- Small spring that gives a hand-turned ring or a slider its clicks. One drill uses three, in three places with the same interface, so 900,000 are needed a year.
- It lies loose in a pocket 12.4 mm long and at least 3.1 mm wide.
- Opposite the pocket runs a plastic track with V notches, 0.4 mm deep and 2.2 mm wide. The root of a notch is 2.3 mm above the pocket floor, the plain track 1.9 mm.
- It should press with roughly 3 to 6 N on the plain track, and have next to no play in a notch.
- The track passes in both directions, thousands of times. Light grease, some dust.

The pocket leaves room for a shallow bow and nothing more, so I bend a strip of spring steel once, in the middle. It needs no fixing: the pocket walls keep it in place, and both directions feel alike.

The bend is 40 degrees, so each leg rises at 20 degrees, the same as the notch flanks. With legs of 5.9 mm and a bend radius of 1.1 mm the leaf stands about 2.3 mm high, just filling the room under a notch. Its length is about 11.9 mm, which leaves 0.5 mm for the ends to spread as it flattens.

On the plain track it is pressed down by nearly 0.4 mm. As a beam 0.2 mm thick, 3 mm wide and 11.8 mm between its ends it gives 12 N/mm, so 4 to 5 N, and a bending stress near 700 MPa. Spring steel stands that for a long life. The leaf is cut and formed from strip in one tool.

The part in OpenSCAD (millimetres):

```openscad
// Detent leaf.

$fn = 96;

LEAF_T = 0.2;
LEAF_W = 3;
LEAF_PATH = [5.9, 40, 1.1];  // length of each arm, bend between them, radius of the centre line

feed = LEAF_PATH[0];
bend = LEAF_PATH[1];
r = LEAF_PATH[2];
tilt = bend / 2;
outer = r + LEAF_T / 2;
inner = r - LEAF_T / 2;
steps = 2 * ceil($fn * bend / 720);  // even, so that the bend has a point at its crown

function polar(r, angle) = [r * cos(angle), r * sin(angle)];

function arc(r, start, end) =
    [for (i = [0:steps]) polar(r, start + (end - start) * i / steps)];

// The leaf's edge-on profile, drawn about the centre of the bend
module profile() {
    polygon(concat(
        arc(outer, 90 + tilt, 90 - tilt),
        [
            polar(outer, 90 - tilt) + polar(feed, -tilt),
            polar(inner, 90 - tilt) + polar(feed, -tilt)
        ],
        arc(inner, 90 - tilt, 90 + tilt),
        [
            polar(inner, 90 + tilt) + polar(feed, 180 + tilt),
            polar(outer, 90 + tilt) + polar(feed, 180 + tilt)
        ]
    ));
}

translate([0, -r, -LEAF_W / 2])
    linear_extrude(height = LEAF_W)
        profile();
```
